Four wheels of a rubber track turn between two upright legs under a shelf. This is the leg nearer the vehicle's body. Lengths run from the middle of the axles' line.
- Two fixed 17 mm axles, 122 mm either side.
- Two 17 mm end axles that slide level between 335 and 413 mm either side, to tension the track.
- The leg's wheel-side face is 32 mm from the wheels' middle. Fixed axles end at 35.5 mm, and bolts in them must clamp the leg. Sliding axles end at 36.5 mm, and theirs must not. All these ends have 0.8 mm chamfers.
- The shelf's underside is 32 mm above the line and reaches 400 mm either way. The leg joins it there for good.
- Tensioning lugs, 30 mm high, on the body-side face at ±302 mm carry 1,520 N, 18.5 mm out.
- The track passes 60 mm below the line. Stay within 445 mm of the middle.
- Load: 1,130 N upward at any axle.
- Mud and water. 600 a year.

The axle lengths settle the gauge. The outer face must lie between 35.5 and 36.5 mm from the wheels' middle, so 4 mm plate puts it at 36. The fixed axles' bolts then clamp it, and the sliding ones stay free.

It is a flat part, laser cut from S235, which welds readily to the shelf and lugs. Holes and slots are 17.3 mm wide. The slots run the full 78 mm of travel and are closed at both ends.

The leg reaches 27 mm below the axles, which leaves 33 mm to the track, and 32 mm above them to meet the shelf. That keeps 18 mm of plate under each slot and 23 mm over it where the shelf runs. A fixed axle stops 0.5 mm short of the outer face and has a 0.8 mm chamfer, so the worst wheel load bears on 17 × 2.7 mm, or 25 MPa. A lug's load acts 20.5 mm off the plate's middle; half that moment puts 140 MPa into the 42 mm of plate around the slot.

The part in CadQuery (millimetres):

```python
"""Inner leg. The origin is on the axles' line, in the middle of the plate's thickness, 34 mm from the wheels' middle."""

import cadquery as cq

PLATE = 4
TRACK_T = 20
LUG_H = 13
WHEEL_R = 60
AXLE_Z = LUG_H + TRACK_T + WHEEL_R
BEAM_TOP = AXLE_Z + 36
BEAM_HALF = 442
BEAM_TOP_HALF = 400
LEG_R = 27
ROAD_X = 122
AXLE_SLOT = (335, 413)
BEARING = (17, 40, 12)


def leg_shape(top):
    """A leg of the track beam about the axles' line, up to top."""
    return (
        cq.Sketch()
        .slot(2 * (BEAM_HALF - LEG_R), 2 * LEG_R)
        .push([(0, top / 2)])
        .rect(2 * BEAM_TOP_HALF, top)
        .reset()
        .push([(-ROAD_X, 0), (ROAD_X, 0)])
        .circle((BEARING[0] + 0.3) / 2, mode="s")
        .reset()
        .push([(-sum(AXLE_SLOT) / 2, 0), (sum(AXLE_SLOT) / 2, 0)])
        .slot(AXLE_SLOT[1] - AXLE_SLOT[0], BEARING[0] + 0.3, mode="s")
        .reset()
        .clean()
    )


leg = (
    cq.Workplane("XZ")
    .placeSketch(leg_shape(BEAM_TOP - PLATE - AXLE_Z))
    .extrude(PLATE / 2, both=True)
)

result = leg
```
